A small slide switch inside a toy's back needs something a child's finger can move. Heights are measured outward from the switch's mounting plate.

- Switch lever: 3 × 3 mm, top at 5.0, travel 4 mm, about 3 N.
- Shell: flat inner face at 6.0, outer skin at about 9.7. Its window is 12.3 mm along the travel and 7.8 across, centred on the travel.
- Flat area round the window: 11 mm across the travel. The switch's screw bosses stand 7.2 mm either side of the middle, along the travel.
- The piece must not come out through the window. The switch's plate can bear a finger's push.
- Dry rooms, ages six and up.
- Yearly need: 100,000.

The knob has no fastener: the shell traps it. A flange 10 mm across the travel sits behind the 7.8 mm window, so 1.1 mm catches above and below, with 0.15 mm of play. Along the travel the flange is 9.2 mm, which at either end stays 0.6 mm short of the screw bosses. The price is that about 3.5 mm of the window lies open behind the flange at either end of the travel.

A square socket, 3.26 mm at its mouth, slips over the lever. Its foot ends 0.2 mm above the switch plate, which stops it when a finger presses inward.

Outside, the 7.6 × 7.4 mm body stands 2 mm above the skin and carries seven grip ribs, 0.4 high at 1 mm pitch. I mould it in ABS. The parting line runs at the flange. The gate goes on the flange's upper or lower edge, where the shell hides it once it is fitted; the line still shows at the flange's ends, down in the open part of the window.

The part in build123d (millimetres):

```python
"""Switch knob. x runs along the travel from the knob's middle, z outward; the switch's mounting plate lies at z = 11.4, not at 0."""

import math
from build123d import *

RIB = 1.2
DRAFT = 0.6
GAP = 0.2
KNOB_WIDE = 7.6
KNOB_HIGH = 7.4
KNOB_TOP = 23.2
KNOB_RIBS, KNOB_PITCH, KNOB_CORNER = 7, 1, 0.8
SWITCH_PAD = 17.4
SWITCH_SEAT = 11.4
LEVER = 3


def bar(x0, x1, y0, y1, z0, z1, draft=DRAFT):
    """A rib or pocket that spans x0 to x1 and y0 to y1 at z0, and narrows toward z1 (widens, if the draft is negative)."""
    lean = abs(z1 - z0) * math.tan(math.radians(draft))
    (x0, x1), (y0, y1) = sorted((x0, x1)), sorted((y0, y1))
    return Solid.make_loft([Wire.make_polygon([(x0 + s, y0 + s, z), (x1 - s, y0 + s, z), (x1 - s, y1 - s, z), (x0 + s, y1 - s, z)]) for z, s in ((z0, 0), (z1, lean))], ruled=True)


flange = SWITCH_PAD - 0.15
with BuildPart() as knob:
    add(bar(-4.6, 4.6, -5, 5, flange - RIB, flange, 0))
    with BuildSketch(Plane.XY.offset(flange)):
        RectangleRounded(KNOB_WIDE, KNOB_HIGH, KNOB_CORNER)
    extrude(amount=KNOB_TOP - 0.4 - flange, taper=DRAFT)
    with BuildSketch(Plane.XY.offset(KNOB_TOP - 0.4)):  # grip ribs
        with GridLocations(KNOB_PITCH, 0, KNOB_RIBS, 1):
            Rectangle(0.7, KNOB_HIGH - 0.8)
    extrude(amount=0.4, taper=20)
    add(bar(-3, 3, -3, 3, flange - RIB, SWITCH_SEAT + GAP))
    socket = LEVER / 2 + 0.13
    add(bar(-socket, socket, -socket, socket, SWITCH_SEAT, KNOB_TOP - 2.3), mode=Mode.SUBTRACT)

result = knob.part
```
